A drive gear sits on a 30 mm keyed shaft and has to be clamped against the shaft's shoulder. Your part does this, together with one countersunk M10 × 25 screw in the shaft's end. 80 a year.

The gear's face stands 1 mm beyond the shaft's end. Its bore has a 1 mm chamfer, its keyway reaches 18.3 mm from the axis, and the tooth roots begin at 32.7 mm. The thread in the shaft is 22 mm deep.

A heavy plate turns slowly overhead, 10 mm above the gear's face, and nothing may touch it, the screw included. The gear has straight teeth, so it hardly pushes along the shaft, but it reverses often.

Height decides this one. Of the 10 mm over the gear I use 7, which leaves 3 mm to the turning plate. The countersink for an M10 head, 22.4 mm down to 11, is 5.7 mm deep, so the screw ends flush and 1.3 mm of straight hole remains under the cone.

A diameter of 45 mm gives a radius of 22.5. That reaches past the keyway's 18.3, so the key can't creep out, and stays well inside the tooth roots.

The screw passes 7 mm of washer and the 1 mm gap, and has 17 mm in the shaft's 22 mm thread. Because of that gap the washer presses on the gear alone. The screw is set with threadlocker: the reversals could work it loose, and two turns of its 1.5 mm pitch would bring its head up to the plate. I turn the washer from C45, which keeps its shape under the screw's cone, and chamfer the upper rim by 1 mm.

The part in FreeCAD (millimetres):

```python
"""End washer."""

import FreeCAD as App
import Part
from FreeCAD import Vector

WASHER_D, WASHER_T = 45, 7
CLEAR = {4: 4.5, 5: 5.5, 6: 6.6, 8: 9, 10: 11, 12: 13.5}  # ISO 273
CONE_D = {6: 13.44, 10: 22.4}  # countersinks for ISO 10642

washer = Part.makeCylinder(WASHER_D / 2, WASHER_T)
top_edges = [e for e in washer.Edges if e.BoundBox.ZMin > WASHER_T - 0.01]
washer = washer.makeChamfer(1, top_edges)

# 90 degree countersink: the full cone is as deep as its radius
cone_r = CONE_D[10] / 2
hole = Part.makeCylinder(CLEAR[10] / 2, WASHER_T + 2, Vector(0, 0, -1))
countersink = Part.makeCone(0, cone_r, cone_r, Vector(0, 0, WASHER_T - cone_r))
washer = washer.cut(hole).cut(countersink)

result = washer
Part.show(result)
```
